A paint roller handle is laid sideways on a spray tube; this piece closes the opening and presses the tube home. Datum: tube axis and handle front; X right, Y back, Z up, in mm. The opening faces left.

- Tube: 16 diameter, with two flats 13 apart, above and below. Play in its seat and at the pins takes up 0.35. Press it right and up with about 250 N; no separate spring.
- Latch: carries the door on 3 mm pins at X −3, Z 14.7, in two gaps 27 wide centred at Y 99.5 and 144.5. This is their place when shut; as the latch opens, the pins first rise 1.1.
- Handle lip: upright back face at X −5.5, lower edge at Z −12.9, reached from below through gaps 17 wide at Y 78.5, 122 and 165.5; the slots behind it are 19 wide.
- Handle: 196 long, 36 across between Y 68 and 176. Guard the opening along its whole length, within 45 across.
- Wet paint, daily rinsing.
- 20,000 a year.

The door must hinge, hook, press and spring, which one moulding in 30% glass-filled nylon can do. Two knuckles, 26.4 mm wide, fill the latch's gaps and turn freely on the pins in 3.2 mm holes. Three hooks, 15 mm wide, pass under the lip, and their upright toes stand behind it with 0.15 mm of play.

Between the hooks sit two saddles, 16 mm wide. Their faces look 40 degrees upward, so one pull wedges the tube both to the right and up. They are set 1.25 mm inside the tube's surface. Play takes 0.35 mm of that, and the remaining 0.9 mm bends the parts and makes the press. The wall is 2.5 mm, thickened to 3.9 mm at mid-height between the hinge and the hooks, where it bends most. Tongues run forward and back over the rest of the opening, with gaps above and below them, braced by two 1.6 mm ribs.

The part in CadQuery (millimetres):

```python
"""Door."""

import math
import cadquery as cq

DRAFT, GAP = 0.6, 0.3
HANDLE_L = 196
GRIP_R = 18
TAIL_TAPER = 2
GRIP_FROM = 68
LATCH_TAB = 18
DOOR_TAB = 27
GRIP_L = 3 * LATCH_TAB + 2 * DOOR_TAB
GRIP_MID, GRIP_TO = GRIP_FROM + GRIP_L / 2, GRIP_FROM + GRIP_L
TAB_Y = [GRIP_MID + side * (LATCH_TAB + DOOR_TAB) / 2 for side in (-1, 1)]
DOOR_EDGE = -9.3
KNUCKLE_R = 3.3
TONGUE_LOW = -6.5
TONGUE_HIGH = 7.6
TAIL_HIGH = 3
WALL = 3
SHELL = 2.5
RIB = 2
TUBE_D = 16
NOTCH_W = 19
LIP_X = -5.5
LIP_Z = -12.9
LIP_BEVEL = 2.7
HOOK_W, TOE_T, HOOK_BITE, HOOK_PLAY, HOOK_LIFT = 15, 3, 3.4, 0.15, 1.3  # the toes stand behind the lip, and rise as the latch passes centre
BELLY_R, BELLY_T, SADDLE_W, SADDLE_H, SADDLE_LOW = 24, 3.9, 16, 13, -7.7
SADDLE_ANGLE, TUBE_SQUEEZE = 40, 1.25  # the saddles wedge the tube onto its seat and upper flat; play takes 0.35, and 0.9 springs latch and door to 250 N wet, 370 N dry
KEEL_T, KEEL_PITCH = 1.6, 8  # two ribs along the door brace its tongues against a thumb
KEEL = [(-20, 0), (-15, 0), (-9.4, GRIP_FROM), (-14, TAB_Y[0]), (-14, TAB_Y[1]), (-12, GRIP_TO), (-14, HANDLE_L), (-20, HANDLE_L)]
PIN_D = 3
PIN_PLAY = 0.2
DOOR_PIN = (-3, 14.7)
NOTCH_Y = [GRIP_MID + i * (GRIP_L - NOTCH_W - RIB) / 4 for i in range(-2, 3)]
HOOK_Y, SADDLE_Y = NOTCH_Y[::2], NOTCH_Y[1::2]
DOOR_TOP = math.sqrt(GRIP_R ** 2 - DOOR_EDGE ** 2)


def across(y):
    """The handle's cross-section at y, seen from the front: X to the right, Z up."""
    return cq.Workplane("XZ", origin=(0, y, 0))


def barrel(radius, bore=0):
    """The handle's round body along Y; behind the latch it tapers."""
    start = GRIP_TO + 2
    tail = HANDLE_L - start
    bend = (TAIL_TAPER ** 2 + tail ** 2) / (2 * TAIL_TAPER)  # radius of the tapering arc
    reach = math.sqrt((bend - 1) ** 2 - (tail - 1) ** 2)
    rim = radius - bend + reach  # the end's edge is rounded by 1 mm
    scale = bend / (bend - 1)
    return (
        cq.Workplane("XY")
        .moveTo(rim, HANDLE_L)
        .lineTo(max(bore - TAIL_TAPER + 0.5, 0), HANDLE_L)
        .lineTo(bore, start)
        .lineTo(bore, 0)
        .lineTo(radius, 0)
        .lineTo(radius, start)
        .tangentArcPoint((radius - bend + reach * scale, start + (tail - 1) * scale), relative=False)
        .tangentArcPoint((rim, HANDLE_L), relative=False)
        .close()
        .revolve(360, (0, 0, 0), (0, 1, 0))
    )


def tongue(y_from, y_to, low, high):
    """A drafted block behind the door's edge."""
    return (
        cq.Workplane("YZ", origin=(DOOR_EDGE, 0, 0))
        .moveTo((y_from + y_to) / 2, (low + high) / 2)
        .rect(y_to - y_from, high - low)
        .extrude(-GRIP_R, taper=DRAFT)
    )


def tangent_point(point, side):
    """Where the line from a point touches the knuckle."""
    dx, dz = point[0] - DOOR_PIN[0], point[1] - DOOR_PIN[1]
    angle = math.atan2(dz, dx) + side * math.acos(KNUCKLE_R / math.hypot(dx, dz))
    return (DOOR_PIN[0] + KNUCKLE_R * math.cos(angle), DOOR_PIN[1] + KNUCKLE_R * math.sin(angle))


shell, front, rear = barrel(GRIP_R, GRIP_R - SHELL), GRIP_FROM + 2 * GAP, GRIP_TO - 2 * GAP

# two rails between gussets hold the tube on its seat
rails = (
    cq.Workplane("YZ", origin=(-GRIP_R, 0, 0))
    .pushPoints([(y, SADDLE_LOW + (WALL + 1.5) / 2) for y in SADDLE_Y])
    .rect(SADDLE_W, WALL + 1.5)
    .extrude(GRIP_R - WALL, taper=DRAFT)
)
gussets = (
    cq.Workplane("YZ", origin=(-GRIP_R, 0, 0))
    .pushPoints([(y + side * (SADDLE_W - RIB) / 2, SADDLE_LOW + SADDLE_H / 2) for y in SADDLE_Y for side in (-1, 1)])
    .rect(RIB, SADDLE_H)
    .extrude(GRIP_R - WALL, taper=DRAFT)
)
saddles = (
    rails.union(gussets)
    .intersect(across(0).circle(GRIP_R - 1).extrude(-HANDLE_L))
    .intersect(
        across(0)
        .transformed(rotate=(0, 0, 180 + SADDLE_ANGLE))
        .center(TUBE_D / 2 - TUBE_SQUEEZE + GRIP_R, 0)
        .rect(2 * GRIP_R, 2 * GRIP_R)
        .extrude(-HANDLE_L)
    )
)

# three hooks pass under the sleeve's lip, and their upright toes stand behind it
toe, top, arm, root = LIP_X + HOOK_PLAY, LIP_Z + HOOK_BITE, LIP_Z - HOOK_LIFT, DOOR_EDGE + 0.05
hook_points = [
    (root - WALL, top + 0.2), (root - WALL, -GRIP_R), (toe + TOE_T, -GRIP_R), (toe + TOE_T, LIP_Z), (toe + TOE_T / 2, top),
    (toe + 0.05, top), (toe, arm), (root + LIP_BEVEL, arm), (root, arm + LIP_BEVEL), (root, top + 0.1),
]
section = (
    cq.Sketch()
    .polygon(hook_points + hook_points[:1])
    .vertices(cq.selectors.BoxSelector((root + 0.01, -GRIP_R + 0.01, -1), (GRIP_R, GRIP_R, 1)))
    .fillet(GAP)
    .reset()
    .circle(GRIP_R - 0.1, mode="i")
)
hooks = (
    cq.Workplane("YZ", origin=(DOOR_EDGE - WALL, 0, 0))
    .pushPoints([(y, LIP_Z) for y in HOOK_Y])
    .rect(HOOK_W, GRIP_R)
    .extrude(GRIP_R, taper=DRAFT)
    .intersect(across(0).placeSketch(section).extrude(-HANDLE_L))
)

inside = barrel(GRIP_R - 1)
keels = (
    cq.Workplane("YZ", origin=(-GRIP_R, HANDLE_L / 2, 0))
    .pushPoints([(0, -KEEL_PITCH / 2), (0, KEEL_PITCH / 2)])
    .rect(HANDLE_L + 2, KEEL_T)
    .extrude(GRIP_R, taper=DRAFT)
    .intersect(cq.Workplane("XY").polyline(KEEL).close().extrude(KEEL_PITCH, both=True))
    .intersect(inside)
)

tongues = (
    tongue(front, rear, -GRIP_R, GRIP_R)
    .union(tongue(-1, GRIP_MID, TONGUE_LOW, TONGUE_HIGH))
    .union(tongue(GRIP_MID, HANDLE_L + 1, TONGUE_LOW, TAIL_HIGH))
)

# the wall is thicker where the latch bends it
belly = (
    cq.Sketch()
    .circle(GRIP_R - 1)
    .push([(BELLY_R - GRIP_R + BELLY_T, 0.5)])
    .circle(BELLY_R, mode="s")
    .reset()
    .push([(DOOR_EDGE - SHELL - GRIP_R / 2, 0.5)])
    .rect(GRIP_R, GRIP_R + 2, mode="i")
    .reset()
)

door = (
    shell.union(keels)
    .intersect(tongues)
    .union(saddles)
    .union(hooks)
    .union(across(GRIP_MID).placeSketch(belly).extrude(GRIP_L / 2 - RIB, both=True))
)

low = (DOOR_EDGE - RIB, DOOR_PIN[1] - KNUCKLE_R - 0.1)
high = (DOOR_EDGE - 0.05, DOOR_TOP)
for y in TAB_Y:
    door = door.union(
        across(y)
        .moveTo(*high)
        .lineTo(*low)
        .lineTo(*tangent_point(low, 1))
        .threePointArc((DOOR_PIN[0] + KNUCKLE_R, DOOR_PIN[1]), tangent_point(high, -1))
        .close()
        .extrude(DOOR_TAB / 2 - GAP, both=True)
    )

door = door.cut(
    across(GRIP_MID).center(*DOOR_PIN).circle((PIN_D + PIN_PLAY) / 2).extrude(GRIP_L / 2, both=True)
)

result = door
```
